Four threaded bushes in the plastic body of a chip test socket take the M2 screws that hold its cover or an adapter, so 40,000 are needed a year. Taking the underside of the body's flange as datum, each sits in a 2.9 mm bore that runs 6.3 mm up to the face where the cover lands, and the bore opens to 3.5 mm over its first 0.5 mm. The screw comes from the cover side, pulls with 12 N from the socket's springs, is tightened many times over, to 0.147 N m at most, and needs at least 3 mm of thread.

Repeated tightening calls for a metal thread, and free-cutting brass turns, knurls and taps quickly from bar; nickel plating finishes it.

The pull is toward the cover, so the bush goes in from the board side with a collar behind it. The collar is 3.4 mm across and 0.5 mm thick and fits the wider mouth of the bore. Outside the barrel it bears on the shoulder over about 2 mm², so the springs' 12 N makes 6 MPa. The 3 mm barrel is 0.1 mm larger than its bore. It is drawn plain; the knurl adds grip against the screw's twist.

The last 0.6 mm tapers to 2.8 mm, so the bush enters the bore straight. At 6.3 mm long it ends flush with the landing face, and the cover clamps on brass. If it sits low, the screw's 0.147 / (0.2 x 0.002) = 368 N loads the collar: to be pull-tested. The M2 thread runs right through, with a small countersink at the collar.

The part in FreeCAD (millimetres):

```python
"""Insert. Flanged, knurled and tapped M2."""

import FreeCAD as App
import Part
from FreeCAD import Vector

FLANGE_Z = 3
STOP_Z = 9.3
SCREW_D = 2
INSERT_D = 3
INSERT_L = STOP_Z - FLANGE_Z  # flush with its boss, so that the screw clamps the cover on brass
PILOT_D, PILOT_L = 2.8, 0.6
COLLAR_D = 3.4
COLLAR_H = 0.5
MOUTH = 0.2

collar = Part.makeCylinder(COLLAR_D / 2, COLLAR_H)
shank = Part.makeCylinder(INSERT_D / 2, INSERT_L - PILOT_L - COLLAR_H, Vector(0, 0, COLLAR_H))
pilot = Part.makeCone(INSERT_D / 2, PILOT_D / 2, PILOT_L, Vector(0, 0, INSERT_L - PILOT_L))
body = collar.multiFuse([shank, pilot]).removeSplitter()

hole = Part.makeCylinder(SCREW_D / 2, INSERT_L + 2, Vector(0, 0, -1))
countersink = Part.makeCone(SCREW_D / 2 + MOUTH, SCREW_D / 2, MOUTH)
body = body.cut(hole).cut(countersink)

result = body
Part.show(result)
```
